The levelling rods of a robot arm swing on pins that are held at one end only, four to a robot and 1,200 a year. Each pin stands in a boss with a 30 mm finished bore 31 deep with a 0.5 lead-in, open behind for an M10 screw whose tip stops 10 to 11 from the boss's face, and carries, from 2 mm in front of the boss, a rod eye 50 wide with a 35 mm lip seal 7 wide, two 25 × 47 × 15 taper bearings whose outer faces lie 10.5 and 43.5 from the boss, and an M25 × 1.5 lock nut 7 high. The rod's force, at most 6 kN and reversing, acts 27 from the boss.

Held at one end, the pin bends. At the boss 6 kN × 27 mm on a 30 mm shank gives 61 MPa, and where the 25 mm bearing seat begins, 6 kN × 16.5 mm gives 65 MPa. Both reverse, so I take quenched and tempered 42CrMo4, turned and then ground on shank, seal track and bearing seat. With sharp roots at shank and bearing seat a crack would start there, and no wheel grinds such a corner. So each has a radius of 0.4, which clears the boss's 0.5 lead-in and the bearing's 0.6 corner. That still raises the stress about threefold, to some 195 MPa, but this steel stands about 400 reversing.

The shank is 0.03 over 30, so it sits without play. It needs no press: an M10 stud and nut draw it home from behind, and the M10 screw, too short to reach it at the start, then takes their place and holds it. A 43 mm collar, 1.5 thick, stops it against the boss.

Next comes the 35 mm track for the seal, whose end is the shoulder for the first bearing. The bearing seat is 0.03 under 25, so that the nut can slide the inner ring and set the bearings; a retaining compound then fills the play. A groove behind the thread lets the tool run out and the nut reach the ring.

CAD program (CadQuery, mm):

```python
"""Link pin."""

import math
import cadquery as cq

SHANK_FIT = 0.03
CONE_PLAY = 0.03
PITCH = {3: 0.5, 4: 0.7, 5: 0.8, 6: 1, 8: 1.25, 10: 1.5, 12: 1.75, 16: 2, 20: 2.5, 24: 3}
TAP_DRILL = {3: 2.5, 4: 3.3, 5: 4.2, 6: 5, 8: 6.8, 10: 8.5, 12: 10.2, 16: 14, 20: 17.5, 24: 21}

SEAL_SHAFT, SEAL_WIDTH = 35, 7  # ISO 6194
NUT_D, NUT_PITCH = 25, 1.5  # ISO 2982
EYE = 25  # half the width of the link that holds the bearings
LINK_GAP = 2
LINK_SHANK = 30
LINK_SEAT = 30
LINK_SCREW = 10
LINK_ROOT = 0.4  # radius at the roots of shank and bearing seat; clears the boss's lead-in and the bearing's corner


def point_length(d):
    return d / 2 / math.tan(math.radians(59))


def bearing_back():
    """From an eye's middle to the back of a bearing's inner ring."""
    return EYE - SEAL_WIDTH - 1.5


def relief():
    """Width and depth of the groove behind a lock nut's thread."""
    return 2.5 * NUT_PITCH, NUT_PITCH


def cone_seat():
    """A taper bearing's inner ring slides on its pin, so that the nut can set it; a retaining compound of medium strength then fills the play."""
    return (NUT_D - CONE_PLAY) / 2


def threaded_end(start, end):
    """From a journal over the relief and the thread to the chamfered end."""
    r, (wide, deep) = NUT_D / 2, relief()
    return [(cone_seat(), start - 1 - wide), (r - deep, start - 1 - wide), (r - deep, start - 1), (r, start - 1), (r, end - deep), (r - deep, end)]


middle, shank = LINK_GAP + EYE, (LINK_SHANK + SHANK_FIT) / 2
track, back, collar = SEAL_SHAFT / 2, middle - bearing_back(), SEAL_SHAFT / 2 + 4
seat, end = cone_seat(), middle + EYE

pin = (
    cq.Workplane("XZ")
    .moveTo(0, -LINK_SEAT)
    .lineTo(shank - 1, -LINK_SEAT)
    .lineTo(shank, 2 - LINK_SEAT)
    .lineTo(shank, -LINK_ROOT)
    .tangentArcPoint((LINK_ROOT, LINK_ROOT))
    .lineTo(collar, 0)
    .lineTo(collar, LINK_GAP - 0.5)
    .lineTo(track, LINK_GAP - 0.5)
    .lineTo(track, back - 1)
    .lineTo(track - 0.5, back)
    .lineTo(seat + LINK_ROOT, back)
    .tangentArcPoint((-LINK_ROOT, LINK_ROOT))
    .polyline(threaded_end(middle + bearing_back(), end) + [(0, end)], includeCurrent=True)
    .close()
    .revolve(360, (0, 0), (0, 1))
)

# draw screw
r, core = LINK_SCREW / 2, TAP_DRILL[LINK_SCREW] / 2
deep = 23 - LINK_SEAT
floor = deep + 3 * PITCH[LINK_SCREW]
draw_screw = (
    cq.Workplane("XZ")
    .polyline([
        (0, -LINK_SEAT - 0.5), (r, -LINK_SEAT - 0.5), (r, deep), (core, deep),
        (core, floor), (0, floor + point_length(2 * core)),
    ])
    .close()
    .revolve(360, (0, 0), (0, 1))
)

result = pin.cut(draw_screw)
```
